A sensor mast stands in the middle of a robot's deck. Design the plate at its lower end.

The mast is a 90 mm square aluminium tube inside a 100 mm square sleeve; both are welded to your plate, centred on it. Below lies a 3 mm aluminium deck on a steel bridge 8 mm thick, 260 mm long and 160 mm wide. The bridge will be drilled and tapped to your pattern. Cables rise on the mast's axis through a rubber grommet in the deck, whose flange is 46 mm across and stands 2 mm proud.

The mast has to come off for transport repairs with ordinary tools from above. The worst load is a branch that pulls with 200 N, 640 mm above the deck. Rain and vibration. 20 a year.

The branch gives 200 × 0.64 = 128 N m at the deck. I use a 150 mm square plate of 8 mm 5052 aluminium, which welds to the mast and stays inside the bridge's 160 mm width.

Four M8 screws go at 61 mm from both centre lines, in 9 mm holes. They stand off the sleeve's corners, 11 mm out both ways and so 15.6 mm on the diagonal. Beside a 13 mm screw head, 9 mm is free for the weld and the key. To the plate's edge it is 14 mm.

With a pitch of 122 mm, two screws share 128 / 0.122 = 1,050 N. A pull along the diagonal bends the plate most: one screw then holds 128 / 0.1725 = 740 N, 15.6 mm outside the sleeve's corner, where the plate is 71 mm wide across the diagonal. That makes about 15 MPa. Strength is ample.

The middle hole is 50 mm, which clears the grommet's 46 mm flange, so the plate lies flat on the deck. Corners have a 12 mm radius. The outline and all holes are laser-cut.

The part in build123d (millimetres):

```python
"""Mast foot."""

from build123d import *

BOTH = (-1, 1)
CLEAR = {3: 3.4, 4: 4.5, 5: 5.5, 6: 6.6, 8: 9, 10: 11, 12: 13.5, 16: 17.5}
MAST_FOOT, MAST_FOOT_T, MAST_SCREW, MAST_BORE = 150, 8, 61, 50
MAST_SCREWS = [(x * MAST_SCREW, y * MAST_SCREW) for x in BOTH for y in BOTH]


def punched(d, spots):
    with Locations(*spots):
        Circle(d / 2, mode=Mode.SUBTRACT)


with BuildPart() as foot:
    with BuildSketch():
        RectangleRounded(MAST_FOOT, MAST_FOOT, 12)
        Circle(MAST_BORE / 2, mode=Mode.SUBTRACT)
        punched(CLEAR[8], MAST_SCREWS)
    extrude(amount=MAST_FOOT_T)

result = foot.part
```
